- Closes the rear of a servo motor; carries brake, rear bearing and resolver.
- Datum: motor's mounting face; rearward is minus, mm.
- Main housing: joint −132, bore 94 to −124.5, M5 at (±48.5, ±23.5), 3 mm dowel at (−49, 12); O-ring needed.
- Brake: 76 diameter, face at −153 on a 0.2 to 0.8 shim; three M4 on a 69 circle at 0, ±120°; dowel at radius 27, 120°. Torque 9 N·m.
- Bearing: 35 × 11, −164 to −153, floating on a wave washer 2.2 high; O-ring 35 × 1.5 against creep; 605 N radial.
- Resolver: flange 52.4, face −170.7, turnable; three M3 on a 60 circle at 75, −165, −45°.
- Cover: four M5 on an 86 circle at 108, −126, −52, 52°.
- Leads: 7 mm sleeve at radius 37.5, −19°. Earth M4 at radius 30, −85°.
- 3,000 a year.

The bearing, brake and resolver must share one axis with the main housing, so their seats are turned on one A356 casting. It is gravity die cast along its axis, with 1.5° of draft outside and 2 to 3° inside.

A 93.97 mm spigot centres it, with a groove for the O-ring. Two 11 mm thick lugs take the four joint screws, and flutes in the body leave room for their heads. Inside, a central hub holds the bearing and three 12 mm ribs carry the brake, whose pilot lands are bored to 76.03 mm. The bearing seat is 0.02 mm loose so that the ring can float, and has a groove for the creep O-ring.

Between the washer's floor and the resolver's recess 4.5 mm of metal remains. The recess is 0.03 mm loose, so the resolver can be turned. The lead hole is spot-faced on both sides to a 3.5 mm wall for a snap-in bush.

The model, in CadQuery:

```python
"""Rear housing."""

from math import cos, radians, sin, tan
import cadquery as cq

LEAD_IN = 0.5
BARREL_D = 99
COLLAR_D = 106
COLLAR_L = 7
JOINT_AT, REAR_AT = -132, -170
PAD_TOP = 53.5
PAD_W = 57.5
LUG_L, FLUTE_D, FLUTE_BLEND, REAR_DRAFT = 11, 17, 2.5, 1.5
HOUSING_SCREWS = [(sx * 48.5, sy * 23.5) for sx in (-1, 1) for sy in (-1, 1)]
DOWEL_XY, DOWEL_D, DOWEL_L = (-49, 12), 3, 10
SPIGOT_D, SPIGOT_L, SPIGOT_GROOVE_D, SPIGOT_GROOVE_W, SPIGOT_GROOVE_AT = 94, 7, 91.6, 2.1, -129.5
REAR_BOSS_D, REAR_BOSS_AT = 67, -173
COVER_CIRCLE, COVER_ANGLES, COVER_THREAD_L = 86, (108, -126, -52, 52), 8
BRAKE_CIRCLE, BRAKE_ANGLES, BRAKE_SINK_D = 69, (0, 120, -120), 8
CLAMP_CIRCLE = 60
CLAMP_ANGLES = (75, -165, -45)
LEAD_HOLE_R, LEAD_HOLE_ANGLE, LEAD_HOLE_D, LEAD_SINK_D = 37.5, -19, 9, 11
LEAD_WALL_FROM, LEAD_WALL_TO, LEAD_EDGE = -169, -165.5, 0.3  # spot-faced on both sides for the strain relief bush
REAR_ROOM_D, REAR_FLOOR_AT, REAR_ROOM_DRAFT = 87, -165, 2
REAR_BEARING = (15, 35, 11)
WASHER_AT = -166.2
REAR_HOLE_D = 24
CREEP_GROOVE_D, CREEP_GROOVE_W, CREEP_GROOVE_AT = 37.5, 2, -160  # for an O-ring that keeps the floating outer ring from creeping
BRAKE_AT, BRAKE_PILOT_L, BRAKE_HEAD_AT, REAR_HUB_D, BRAKE_RIB_W = -153, 4, -159, 46, 12
GAP_SHIM_T = 0.5
BRAKE_HOLE_D = 4.5
BRAKE_SEAT_AT = BRAKE_AT - GAP_SHIM_T
BRAKE_DOWEL_R = 27
BRAKE_DOWEL_ANGLE = BRAKE_ANGLES[1]
EARTH_R = 30
EARTH_ANGLE = -85
EARTH_AT = -160
EARTH_THREAD_L = 8
SLIP = 0.03
BRAKE_D = 76
RESOLVER_FLANGE_D = 52.4
RESOLVER_FLANGE_T = 2.5
RESOLVER_AT = REAR_BOSS_AT + RESOLVER_FLANGE_T - 0.2  # the flange stands proud of its recess: each clamp bears on it, and tips onto its heel on the boss


def polar(r, angle):
    return r * cos(radians(angle)), r * sin(radians(angle))


def turned(points, radii=None):
    """A solid of revolution about Z from (radius, z) corners; radii rounds corners by their number."""
    section = cq.Sketch().polygon([*points, points[0]])
    for k, r in (radii or {}).items():
        section = section.reset().vertices(cq.selectors.NearestToPointSelector((*points[k], 0))).fillet(r)
    return cq.Workplane("XZ").placeSketch(section.reset()).revolve(360, (0, 0, 0), (0, 1, 0))


def drilled(d, depth, thread=0, thread_depth=0, mouth=0.3):
    """A blind hole from z = 0 toward +Z with the drill's point; a thread stands at its major diameter."""
    top = max(d, thread) / 2
    steps = [(top, thread_depth), (d / 2, thread_depth)] if thread else []
    return turned([(0, 0), (top + mouth, 0), *([(top, mouth)] if mouth else []), *steps, (d / 2, depth), (0, depth + d / 2 / tan(radians(70)))])


REAR_SEAT_D = REAR_BEARING[1] + 0.02


def rear_skin():
    """The outside of the rear housing: collar, two lugs, four screw flutes and the resolver's boss."""
    lean, lug_at = tan(radians(REAR_DRAFT)), JOINT_AT - LUG_L
    collar, r = COLLAR_D / 2, BARREL_D / 2 + 0.5

    def body(inset):
        return (
            cq.Sketch()
            .circle(r - inset)
            .push(HOUSING_SCREWS)
            .circle(FLUTE_D / 2 - 0.5 + inset, mode="s")
            .reset()
            .vertices()
            .filter(lambda v: abs(v.Y) > 1)
            .fillet(FLUTE_BLEND - inset)
            .reset()
        )

    def lugs(inset):
        return (
            cq.Sketch()
            .rect(2 * (PAD_TOP - inset), PAD_W + 1 - 2 * inset)
            .vertices()
            .fillet(2.5 - inset)
            .reset()
        )

    def drafted(section, top, depth):
        """The section at top, drawn in by the draft over the depth below it."""
        foot = section(depth * lean).moved(cq.Location((0, 0, -depth)))
        return cq.Workplane("XY", origin=(0, 0, top)).placeSketch(section(0), foot).loft()

    return (
        drafted(body, lug_at, lug_at - REAR_AT)
        .faces("<Z")
        .edges()
        .fillet(1)
        .union(turned([(0, JOINT_AT), (collar, JOINT_AT), (collar - COLLAR_L * lean, JOINT_AT - COLLAR_L + 0.5), (r, lug_at), (0, lug_at)], {2: 3}))
        .union(turned([(0, REAR_AT), (REAR_BOSS_D / 2 + 0.3, REAR_AT), (REAR_BOSS_D / 2, REAR_BOSS_AT), (0, REAR_BOSS_AT)]))
        .union(drafted(lugs, JOINT_AT, LUG_L))
    )


def rear_boss(xy, d, top):
    depth = top - (REAR_FLOOR_AT - 1)
    cone = cq.Solid.makeCone(d / 2, d / 2 + depth * tan(radians(3)), depth, cq.Vector(*xy, top), cq.Vector(0, 0, -1))
    return cq.Workplane(obj=cone)


def rear_room():
    """The cored room of the rear housing."""
    lean, top = tan(radians(REAR_ROOM_DRAFT)), JOINT_AT + SPIGOT_L
    r, hub, seat = REAR_ROOM_D / 2, REAR_HUB_D / 2, BRAKE_SEAT_AT
    room = turned([(0, top + 5), (r + 5 * lean, top + 5), (r - (top - REAR_FLOOR_AT) * lean, REAR_FLOOR_AT), (hub + 0.6, REAR_FLOOR_AT),
                   (hub + 0.6 - (seat - REAR_FLOOR_AT) * 0.05, seat), (0, seat)], {2: 2, 3: 2})
    # Three ribs carry the brake, and a land on each centres it
    for z, inner, width in ((seat, hub - 2, BRAKE_RIB_W), (BRAKE_AT + BRAKE_PILOT_L, BRAKE_D / 2 - 1, BRAKE_RIB_W + 1)):
        length, depth = r + 3 - inner, z - (REAR_FLOOR_AT - 1)
        spread = 2 * depth * tan(radians(3))
        rib = (
            cq.Workplane("XY", origin=(inner + length / 2, 0, z))
            .rect(length, width)
            .workplane(offset=-depth)
            .rect(length + spread, width + spread)
            .loft()
        )
        for angle in BRAKE_ANGLES:
            room = room.cut(rib.rotate((0, 0, 0), (0, 0, 1), angle))
    for angle in COVER_ANGLES:
        room = room.cut(rear_boss(polar(COVER_CIRCLE / 2, angle), 10, BRAKE_AT - 2))
    return room.cut(rear_boss(polar(EARTH_R, EARTH_ANGLE), 9, EARTH_AT))


def pins(points, d, z, length):
    """Cylinders on the points, from z along Z by length."""
    return cq.Workplane("XY", origin=(0, 0, z)).pushPoints(points).circle(d / 2).extrude(length)


def downward(hole, xy, z):
    return hole.rotate((0, 0, 0), (1, 0, 0), 180).translate((*xy, z))


top, spigot, seat, c = JOINT_AT + SPIGOT_L, (SPIGOT_D - SLIP) / 2, REAR_SEAT_D / 2, LEAD_IN
pilot, pilot_top, groove_end = (BRAKE_D + SLIP) / 2, BRAKE_AT + BRAKE_PILOT_L, SPIGOT_GROOVE_AT + SPIGOT_GROOVE_W
recess = (RESOLVER_FLANGE_D + SLIP) / 2
part = rear_skin()
# Spigot with its O-ring groove
part = part.union(turned([(0, JOINT_AT), (spigot, JOINT_AT), (spigot, SPIGOT_GROOVE_AT), (SPIGOT_GROOVE_D / 2, SPIGOT_GROOVE_AT), (SPIGOT_GROOVE_D / 2, groove_end),
                          (spigot, groove_end), (spigot, top - c), (spigot - c, top), (0, top)]))
part = part.cut(rear_room())
# Brake pilot, bearing seat, shaft hole and resolver recess
part = part.cut(turned([(0, pilot_top), (pilot + c, pilot_top), (pilot, pilot_top - c), (pilot, BRAKE_SEAT_AT), (seat + c, BRAKE_SEAT_AT), (seat, BRAKE_SEAT_AT - c),
                        (seat, WASHER_AT), (REAR_HOLE_D / 2, WASHER_AT), (REAR_HOLE_D / 2, RESOLVER_AT),
                        (recess, RESOLVER_AT), (recess, REAR_BOSS_AT + 0.6), (recess + 0.6, REAR_BOSS_AT), (0, REAR_BOSS_AT)]))
part = part.cut(pins([(0, 0)], CREEP_GROOVE_D, CREEP_GROOVE_AT, CREEP_GROOVE_W))
part = part.cut(downward(drilled(DOWEL_D - 0.01, DOWEL_L * 0.6 + 1), polar(BRAKE_DOWEL_R, BRAKE_DOWEL_ANGLE), BRAKE_SEAT_AT))
part = part.cut(pins(HOUSING_SCREWS, 5.5, JOINT_AT, -LUG_L))
part = part.cut(downward(drilled(DOWEL_D + 0.05, DOWEL_L * 0.4 + 2), DOWEL_XY, JOINT_AT))
brake_screws = [polar(BRAKE_CIRCLE / 2, a) for a in BRAKE_ANGLES]
part = part.cut(pins(brake_screws, BRAKE_HOLE_D, BRAKE_HEAD_AT, BRAKE_AT - BRAKE_HEAD_AT))
part = part.cut(pins(brake_screws, BRAKE_SINK_D, BRAKE_HEAD_AT, -20))
for a in COVER_ANGLES:
    part = part.cut(drilled(4.2, COVER_THREAD_L + 2.5, 5, COVER_THREAD_L, 0).translate((*polar(COVER_CIRCLE / 2, a), REAR_AT)))
part = part.cut(pins([polar(CLAMP_CIRCLE / 2, a) for a in CLAMP_ANGLES], 3, REAR_BOSS_AT, REAR_FLOOR_AT - REAR_BOSS_AT + 0.5))
part = part.cut(downward(drilled(3.3, EARTH_THREAD_L + 2, 4, EARTH_THREAD_L, 0), polar(EARTH_R, EARTH_ANGLE), EARTH_AT))
# Lead hole; its inner spot face runs up the wall and guides the leads to it
r, sink = LEAD_HOLE_D / 2, LEAD_SINK_D / 2
lead_hole = turned([(0, REAR_BOSS_AT), (sink, REAR_BOSS_AT), (sink, LEAD_WALL_FROM), (r + LEAD_EDGE, LEAD_WALL_FROM), (r, LEAD_WALL_FROM + LEAD_EDGE), (r, LEAD_WALL_TO - LEAD_EDGE),
                    (r + LEAD_EDGE, LEAD_WALL_TO), (sink, LEAD_WALL_TO), (sink, top), (0, top)])
part = part.cut(lead_hole.translate((*polar(LEAD_HOLE_R, LEAD_HOLE_ANGLE), 0)))

result = part
```
